Window for a guard door on a printing machine, so that people can watch the print.
- The opening in the 1.2 mm steel door is 292 wide and 385 high, with corners of radius 50.
- Four M4 screws pass through the door at 144 either side of the opening's centre and 190.5 above and below it. The pane lies on the inside.
- It must cover the opening all round and stay clear of hinge nuts 251 from the centre line.
- It should take a knock from an elbow, and temperature swings of 30 degrees without cracking.
- Clear to look through. 240 are needed a year.

I cut the pane by laser from 4 mm clear acrylic, which leaves a smooth edge. The heat also leaves stress in that edge and round the holes, where ink solvent or cleaner could then start cracks, so each pane is annealed at 80 degrees after cutting and cooled slowly. At 322 x 415 it laps the opening by 15 on every side, and the 15 mm corner radius takes off the points where a crack could start.

The screws stand in the steel left by the opening's rounded corners. That puts each hole's centre 17 from the pane's edges, with 14 mm of acrylic outside it.

Acrylic grows about 0.07 mm per metre and degree, far more than steel: over 381 mm and 30 degrees that is 0.8 mm, or 0.4 at each end. The holes are therefore 5.5 mm, leaving 0.75 round an M4 screw, so the pane can move before it bears on the thread.

The model, in FreeCAD:

```python
"""Narrow pane."""

import FreeCAD as App
import Part
from FreeCAD import Vector

Z = Vector(0, 0, 1)


def pair(size, centre=0):
    """Two values, size apart."""
    return centre - size / 2, centre + size / 2


def grid(us, vs):
    return [(u, v) for u in us for v in vs]


CLEARANCE = {3: 3.4, 4: 4.5, 5: 5.5, 6: 6.6, 8: 9, 10: 11, 12: 13.5}
WIDTH = 1500
DEPTH = 2100
TUBE = 63.5
SPAN = WIDTH - 2 * TUBE
BAY = DEPTH - SPAN - 3 * TUBE
NARROW_DOOR_W = BAY - 4.5
STILE = 120
WINDOW_H = 385
PANE_T, PANE_LAP, PANE_SCREW_IN = 4, 15, 2


def on_z(z, spots):
    return [Vector(u, v, z) for u, v in spots]


def boss(points, way, d, length):
    """A cylinder from each point along way."""
    return [Part.makeCylinder(d / 2, length, p, way) for p in points]


def drill(shape, points, way, d, depth):
    return shape.cut(boss(points, way, d, depth))


def clear(shape, points, way, m, depth):
    """Clearance holes for screws of size m."""
    return drill(shape, points, way, CLEARANCE[m], depth)


def pane_screws(door_w):
    return grid(pair(door_w - 2 * STILE - 2 * PANE_SCREW_IN), pair(WINDOW_H - 2 * PANE_SCREW_IN))


door_w = NARROW_DOOR_W
pane_w = door_w - 2 * STILE + 2 * PANE_LAP
pane_h = WINDOW_H + 2 * PANE_LAP

part = Part.makeBox(pane_w, pane_h, PANE_T, Vector(-pane_w / 2, -pane_h / 2, 0))
part = part.makeFillet(PANE_LAP, [e for e in part.Edges if e.BoundBox.ZLength > PANE_T / 2])
part = clear(part, on_z(0, pane_screws(door_w)), Z, 5, PANE_T)  # a size over the screws, for the acrylic's growth

result = part
Part.show(result)
```
